Job: close the front and rear ends of a moving saddle, so that hands and spray meet a smooth face and not the joints behind it.

Datum is the top edge of the saddle's bridge, at its middle. The saddle is 660 mm wide. Its bridge is 20 mm thick and has M4 threads in its end face at x = ±320, z = −10 mm. Uprights fill x = 305 to 330 on both sides, down to a slide plate whose underside is at z = −251 mm. All these ends are flush.

A fixed roof-shaped cover runs through the saddle. Its top passes x = ±60 at z = −41, ±180 at −53 and ±299 at −83 mm, and its sides drop straight down from there. The saddle travels 1,500 mm along it and must never touch. There is no load but a leaning hand. Make 120 a year.

This is a flat mask, so 2 mm DC01 sheet, laser-cut and painted, is enough. The outline follows the saddle: 660 mm wide, with two 25 mm legs that hide the ends of the uprights and the corners of the slide plate.

The opening follows the fixed cover 6 mm off all round, through x = ±60 at z = −35, ±181 at −47 and ±305 at −78 mm. Its corners over the eaves are rounded to 14 mm, because the cover is bent to an 8 mm outside radius there and sharp corners would leave about 10 mm. That leaves a band at least 35 mm deep across the top.

The gap is this small because of hands. A motor drives the saddle with over 2,000 N. A plain gable would leave 14 to 40 mm over the cover, and fingers that lie on it could slip under the edge and jam. At 6 mm the edge pushes fingers along and doesn't run over them.

Two M4 screws in 4.5 mm holes hold it to the bridge. The legs only lie against the uprights, so a hard knock can bend them. Both edges of the outline are broken by 0.3 mm, because hands reach here.

CAD program (OpenSCAD, mm):

```openscad
// Saddle face.

$fn = 96;
eps = 0.01;

EDGE_BREAK = 0.3;  // the chamfer on cut edges that a hand meets
SHEET = 2;
CLEAR_4 = 4.5;  // clearance hole for M4
Y_RAIL_TOP = 55;
SIDE_TOP = 705;
SEAT_T = 35;
SEAT_STEP = 5;
Y_RAIL_Z = SIDE_TOP + SEAT_T - SEAT_STEP;
SADDLE_W = 660;
SLIDE_STEP = 3;
SLIDE_Z = Y_RAIL_Z + Y_RAIL_TOP - SLIDE_STEP;
CHEEK_T = 25;
BRIDGE_T = 20;
BRIDGE_TOP = 1038;
FACE_SCREW_X = 320;
// right half of the opening, 6 off the way cover so that no finger is drawn in, and its radius at the eaves
OPENING = [[305, 960], [181, 991], [60, 1003]];
OPENING_R = 14;

// z = 0 is the top of the bridge.
inner = SADDLE_W / 2 - CHEEK_T;
foot = SLIDE_Z - BRIDGE_TOP;

module outline() {
    translate([-SADDLE_W / 2, foot])
        square([SADDLE_W, -foot]);
}

// The opening runs out below the feet.
module opening() {
    top = [for (p = OPENING) [p.x, p.y - BRIDGE_TOP]];
    slope = atan2(top[1].y - top[0].y, top[0].x - top[1].x);
    sweep = 90 - slope;
    centre = top[0] - OPENING_R * [1, tan(sweep / 2)];
    steps = 24;
    half = concat(
        [[inner, foot - 1]],
        [for (i = [0 : steps])
            centre + OPENING_R * [cos(sweep * i / steps), sin(sweep * i / steps)]],
        [top[1], top[2]]
    );
    polygon(concat(half, [for (i = [len(half) - 1 : -1 : 0]) [-half[i].x, half[i].y]]));
}

module plate() {
    hull() {
        linear_extrude(SHEET)
            offset(delta = -EDGE_BREAK) outline();
        translate([0, 0, EDGE_BREAK])
            linear_extrude(SHEET - 2 * EDGE_BREAK) outline();
    }
}

// Widens the opening at a face that lies at z = 0.
module opening_chamfer() {
    hull() {
        translate([0, 0, -EDGE_BREAK])
            linear_extrude(eps) opening();
        translate([0, 0, eps])
            linear_extrude(eps)
                offset(delta = EDGE_BREAK + eps) opening();
    }
}

module saddle_face() {
    rotate([90, 0, 0])
        difference() {
            plate();

            translate([0, 0, -1])
                linear_extrude(SHEET + 2) opening();
            translate([0, 0, SHEET]) opening_chamfer();
            mirror([0, 0, 1]) opening_chamfer();

            for (x = [-FACE_SCREW_X, FACE_SCREW_X])
                translate([x, -BRIDGE_T / 2, -1])
                    cylinder(d = CLEAR_4, h = SHEET + 2);
        }
}

saddle_face();
```
